This cover closes the right flank of a delivery robot between its two end covers, which begin 161 mm in front of and behind the axle. It fits against two steel flanges with outer faces 261 mm from the robot's middle line, each reaching from 131 to 158 mm off the axle. Each flange holds an M6 nut, 142 mm off the axle and 165 mm above the floor. It should cover the flank from about 35 to 330 mm above the floor. Behind its top edge a skirt slides up and down, its face 255 mm from the middle line. Carts and shoes will knock the cover, and technicians take it off to reach the wheel. 60 a year.

A flank that gets knocked wants a tough skin, and its flat shape needs no forming tool. I use 1.52 mm DC01 sheet, laser cut, bent and powder coated. It is 320 mm long, so 1 mm stays open at each end cover, and runs from 36 to 331 mm above the floor.

Flat sheet of that size would drum, so both long edges are folded. The lower one has a 16 mm return. At the top there is no room for that, because the skirt passes close behind. A hem, folded back on itself and 4.6 mm thick overall, stiffens the edge and turns the cut side away from hands. It leaves 2.9 mm to the skirt.

Two 6.6 mm holes, 142 mm each side of the axle, put an M6 screw into each flange, so the panel comes off with one key.

CAD program (FreeCAD, mm):

```python
"""Right panel, lying on its outer face: x runs along the robot from the axle, y up from the floor, z into the robot."""

import math

import FreeCAD as App
import Part
from FreeCAD import Vector

PANEL = 1.52
CLEAR = {3: 3.4, 4: 4.5, 5: 5.5, 6: 6.6, 8: 9, 10: 11, 12: 13}  # ISO 273 clearance holes
SEAM_Y = 161
SEAM_GAP = 1
HEM_Z = 36
PANEL_TOP = 331
PANEL_SCREW_Y, PANEL_SCREW_Z = 142, 165
CONTROLS_Z = 238
ISOLATOR_AT = (0, CONTROLS_Z)  # x and y, behind the left panel only
SERVICE_WINDOW = (140, 48)
SIDES = (-1, 1)

window = False

hem_r = 0.8
crown = PANEL_TOP - PANEL - hem_r
half = SEAM_Y - SEAM_GAP
bend = 2 * PANEL  # outer radius of the bend, and its centre's distance from both outer faces
hem_z = PANEL + hem_r
hem_top = 2 * hem_z


def point(y, z):
    """A point of the section, at the panel's low x end."""
    return Vector(-half, y, z)


def line(a, b):
    return Part.LineSegment(point(*a), point(*b)).toShape()


def arc(centre, r, start, end):
    """Arc about a centre (y, z), between two angles in degrees."""
    angles = [math.radians(a) for a in (start, (start + end) / 2, end)]
    return Part.Arc(*[point(centre[0] + r * math.cos(a), centre[1] + r * math.sin(a)) for a in angles]).toShape()


bend_at = (HEM_Z + bend, bend)
hem_at = (crown, hem_z)
section = Part.Wire([
    line((HEM_Z, 16), (HEM_Z, bend)),
    arc(bend_at, bend, 180, 270),
    line((HEM_Z + bend, 0), (crown, 0)),
    arc(hem_at, PANEL + hem_r, -90, 90),
    line((crown, hem_top), (crown - 9, hem_top)),
    line((crown - 9, hem_top), (crown - 9, hem_top - PANEL)),
    line((crown - 9, hem_top - PANEL), (crown, hem_top - PANEL)),
    arc(hem_at, hem_r, 90, -90),
    line((crown, PANEL), (HEM_Z + bend, PANEL)),
    arc(bend_at, bend - PANEL, 270, 180),
    line((HEM_Z + PANEL, bend), (HEM_Z + PANEL, 16)),
    line((HEM_Z + PANEL, 16), (HEM_Z, 16)),
])
panel = Part.Face(section).extrude(Vector(2 * half, 0, 0))

for s in SIDES:
    panel = panel.cut(Part.makeCylinder(CLEAR[6] / 2, PANEL + 2, Vector(s * PANEL_SCREW_Y, PANEL_SCREW_Z, -1)))

if window:  # only in the left panel, over isolator, brake release and charging socket
    w, h = SERVICE_WINDOW
    x, y = ISOLATOR_AT
    opening = Part.makeBox(w, h, PANEL + 2, Vector(x - w / 2, y - h / 2, -1))
    corners = [e for e in opening.Edges if e.BoundBox.ZLength > 1]
    panel = panel.cut(opening.makeFillet(8, corners))

result = panel
Part.show(result)
```
